A fixed contact in a 400 V, 100 A knife switch receives the moving blade and takes the supply cable. Positions are from the middle of the insulator's top face, y up along the pole.

- Blade: copper, 3 x 20 mm, swinging in from the front. Its centre line comes to rest 37 mm above the insulator and its end at y 9. It may arrive 2.5 mm aside. Its entering edge is bevelled to 1 mm.
- Insulator: 40 mm long, with a groove along y, 2 mm deep and 10.7 mm wide at the floor, flanks at 45 degrees. M5 screw at y 6.
- Cable lug: M8 bolt at y 30, tightened to 12 Nm.
- A ring of 2.5 mm spring wire presses both sides at 37 mm height. It crosses underneath at 14 mm height, its legs 26 mm apart.
- No more than 3.5 A/mm².
- 12,000 a year, indoors.

One strip of 2 mm copper does the whole job, so the current crosses no joint between terminal and contact. It is cut and formed in a progressive die, then tinned.

Two leaves 20 mm wide rise from the floor, lean inward and run parallel where the blade rests. Their tips flare by 25 degrees. Even with the leaves sprung together, the mouth takes the bevelled edge 2.5 mm off centre.

The wire ring passes through 5 mm holes in the leaning part, and its ends sit in coined seats outside, so it cannot slide off.

Even with the whole M5 hole taken from the tab's width, enough copper is left: (20 − 5.5) x 2 = 29 mm², or 3.4 A/mm². The tab overhangs the insulator so that the M8 bolt can be reached from behind.

Tightening that bolt would swing the jaw round its single screw. An embossed rib, 2 mm deep with 45-degree flanks, fills the groove and takes the torque.

CAD program (CadQuery, mm):

```python
"""Jaw. As formed and as spread by the blade; the ring closes an empty jaw to 1.6."""

from math import atan2, cos, degrees, radians, sin, tan
import cadquery as cq

M5_HOLE = 5.5
M8_HOLE = 9
STUD_Y = 6
KEY_W, KEY_H, KEY_CORNER = 10.5, 2, 1.5  # a rib under each contact keys it in the insulator's groove
COPPER_T, COPPER_BEND = 2, 2
CONTACT_W, CONTACT_H, WALL_H, SHOULDER_ANGLE = 28, 47, 9, 35
LEAF_W, LEAF_CORNER, LIP_H = 20, 4, 42
FLARE_L, FLARE_ANGLE = 6, 25  # a wider mouth, to catch a blade that comes 2.5 aside
JAW_Y = -2
TAB_W, TAB_HOLE_Y = 20, 30  # pad for an M8 cable lug
JAW_TAB_CORNER = 9
JAW_KEY = (-8.5, 17)
RING_HOLE, RING_HOLE_AT = 5, 7
RING_SEAT, RING_SEAT_HOLE = 4, 2  # coined seats for the ring's ends
BLADE_T = 3
BLADE_W = 20
PRESS_H = CONTACT_H - BLADE_W / 2


def polar(radius, angle):
    return cq.Vector(radius * cos(radians(angle)), radius * sin(radians(angle)))


def heading(way):
    return degrees(atan2(way.y, way.x))


def turn_at(before, corner, after):
    return (heading(after - corner) - heading(corner - before) + 180) % 360 - 180


def folded(half, thickness, radius, width):
    """A symmetric folded strip, from the corners of one half of its middle line."""
    line = [cq.Vector(-p.x, p.y) for p in reversed(half)] + half
    ways = [heading(b - a) for a, b in zip(line, line[1:])]
    turns = [0, *map(turn_at, line, line[1:], line[2:]), 0]
    mitres = [polar(thickness / 2 / cos(radians(turn / 2)), way + turn / 2 + 90) for way, turn in zip(ways[:1] + ways, turns)]
    outline = [p - m for p, m in zip(line, mitres)] + [p + m for p, m in zip(line, mitres)][::-1]
    strip = cq.Workplane("XZ").polyline([(p.x, p.y) for p in outline]).close().extrude(width / 2, both=True)
    for corner, mitre, turn in zip(line[1:-1], mitres[1:], turns[1:]):
        inward = mitre if turn > 0 else -mitre
        for p, r in ((corner + inward, radius), (corner - inward, radius + thickness)):
            strip = strip.edges(cq.selectors.NearestToPointSelector((p.x, 0, p.y))).fillet(r)
    return strip


def leaf_line(gap):
    """Corners of a leaf's middle line: floor, wall, shoulder, tip."""
    wall, leaf = (CONTACT_W - COPPER_T) / 2, (gap + COPPER_T) / 2
    neck = WALL_H + (wall - leaf) / tan(radians(SHOULDER_ANGLE))
    lip = cq.Vector(leaf, LIP_H)
    return [
        cq.Vector(wall, COPPER_T / 2),
        cq.Vector(wall, WALL_H),
        cq.Vector(leaf, neck),
        lip,
        lip + polar(FLARE_L, 90 - FLARE_ANGLE),
    ]


def leaves(gap):
    """Two leaves on their floor: flared and pierced for a ring spring."""
    line = leaf_line(gap)
    pair = folded(line, COPPER_T, COPPER_BEND, LEAF_W)
    pair = pair.faces(">Z").edges("not |Y").fillet(LEAF_CORNER)

    eye = line[1] + polar(RING_HOLE_AT, 90 + SHOULDER_ANGLE)
    across = polar(1, SHOULDER_ANGLE)
    pierce = (
        cq.Workplane(cq.Plane(origin=(eye.x, 0, eye.y), xDir=(0, 1, 0), normal=(across.x, 0, across.y)))
        .circle(RING_HOLE / 2)
        .extrude(COPPER_T, both=True)
    )
    pair = pair.cut(pierce).cut(pierce.mirror("YZ"))

    for plane, s in (("ZY", -1), ("YZ", 1)):
        pair = (
            pair.copyWorkplane(cq.Workplane(plane, origin=(s * (gap / 2 + COPPER_T), 0, PRESS_H)))
            .pushPoints([(0, 0)])
            .cskHole(RING_SEAT_HOLE, RING_SEAT, 90, depth=COPPER_T)
        )
    return pair


def key_rib(low, high):
    section = (
        cq.Sketch()
        .rect(KEY_W + 2 * KEY_H, high - low + 2 * KEY_H)
        .vertices()
        .fillet(KEY_CORNER + KEY_H)
    )
    return (
        cq.Workplane(cq.Plane(origin=(0, (low + high) / 2, 0), xDir=(1, 0, 0), normal=(0, 0, -1)))
        .placeSketch(section)
        .extrude(KEY_H, taper=45)
    )


def contact(floor, key, pair):
    """A floor with its leaves, its embossed rib and the hole for the contact screw."""
    rib = key_rib(*key)
    return (
        floor.union(pair)
        .union(rib)
        .cut(rib.translate((0, 0, COPPER_T)))
        .faces("<Z")
        .workplane(origin=(0, STUD_Y, 0))
        .hole(M5_HOLE, KEY_H)
    )


floor_l = TAB_HOLE_Y + TAB_W / 2
floor = (
    cq.Workplane("XY")
    .center(0, floor_l / 2)
    .rect(TAB_W, floor_l)
    .extrude(COPPER_T)
    .edges("|Z and >Y")
    .fillet(JAW_TAB_CORNER)
    .faces(">Z")
    .workplane(origin=(0, TAB_HOLE_Y, 0))
    .hole(M8_HOLE)
)

result = contact(floor, JAW_KEY, leaves(BLADE_T).translate((0, JAW_Y, 0)))
```
